- Turns with a cabinet door's quarter-turn lock, catches behind a fixed post and carries a sensor's tag, so that the robot knows the door is locked.
- Datum: key axis; z = 0 inside the cabinet, z = 4 at the face that bears on the post. Locked, the post lies toward +x, its edge at x = 16, its middle at x = 36.
- The lock's end is a 7 mm square, 3.9 mm long, with a screw and washer behind that clamp the cam.
- Locking turns anticlockwise, seen from outside. The door must be drawn in about 2 mm against soft foam.
- Tag: 14 × 25 × 8 mm, centred at (0, −55) when locked, M3 screws 16 mm apart along y, from inside.
- Load: 150 N against the post, foam and a tug together.
- Locked, the sensor stands in this plane at x = 12 to 38, y = −75 to −35. The other door's cam and sensor are the same layout turned half round x = 36, y = 0, so its locked tongue ends at x = 40. On the front door the sensor's 3 mm lead runs behind the tongue, 3.5 mm inside z = 0. The rest of a 75 mm radius is clear.
- 120 a year.

One flat piece can latch and signal, so the tag can't report "locked" unless the tongue has turned too. I laser-cut an L from 4 mm 304: a tongue toward the post and a flag square to it.

The tongue is 22 mm wide and reaches 32 mm, so it overlaps the post by 16 mm. Its leading long edge is ground to a 20° ramp that thins it to 1.6 mm. As the key turns, the ramp draws the door in by 2.4 mm.

The 7.2 mm square hole leaves 0.1 mm a side on the key. It is also the weakest section. With 150 N at the middle of the overlap, 24 mm out, 3,600 N·mm act on about 22 mm³, counting only the tongue's full-thickness metal. That is 164 MPa, below 304's yield of about 205 MPa, but not by much.

The flag is 16 mm wide, which keeps it 4 mm clear of the sensor, and runs 2 mm past the tag. Its two M3 threads are tapped in the sheet. Corners are rounded to 2 mm and the piece is tumbled, since gloved hands reach past it.

The part in build123d (millimetres):

```python
"""Lock cam."""

import math
from functools import cache
from build123d import *

ENDS = (-1, 1)  # the two ways along y
CAM_T = 4
CAM_REACH = 32
CAM_W = 22
CAM_NOSE = 1.6
CAM_RAMP = 20
CAM_FLAG, CAM_FLAG_W = 55, 16
ACTUATOR_SIZE = (14, 25, 8)
ACTUATOR_SCREWS = [(0, e * 8) for e in ENDS]


def cut_circles(spots, d):
    with Locations(*spots):
        Circle(d / 2, mode=Mode.SUBTRACT)


@cache
def make_lock_cam():
    tip = CAM_FLAG + ACTUATOR_SIZE[1] / 2 + 2
    with BuildPart() as part:  # a tongue, and square to it a flag for the sensor's actuator
        with BuildSketch() as outline:
            Polygon((CAM_REACH, CAM_W / 2), (-CAM_FLAG_W / 2, CAM_W / 2), (-CAM_FLAG_W / 2, -tip), (CAM_FLAG_W / 2, -tip), (CAM_FLAG_W / 2, -CAM_W / 2), (CAM_REACH, -CAM_W / 2), align=None)
            fillet(outline.vertices(), 2)
            Rectangle(7.2, 7.2, mode=Mode.SUBTRACT)
            cut_circles([(u, v - CAM_FLAG) for u, v in ACTUATOR_SCREWS], 3)
        extrude(amount=CAM_T)
        with BuildSketch(Plane.YZ):  # the ramp that draws the door onto its gasket
            Polygon((CAM_W / 2, CAM_NOSE), (CAM_W / 2, CAM_T), (CAM_W / 2 - (CAM_T - CAM_NOSE) / math.tan(math.radians(CAM_RAMP)), CAM_T), align=None)
        extrude(amount=CAM_REACH, both=True, mode=Mode.SUBTRACT)
    return part.part


result = make_lock_cam()
```
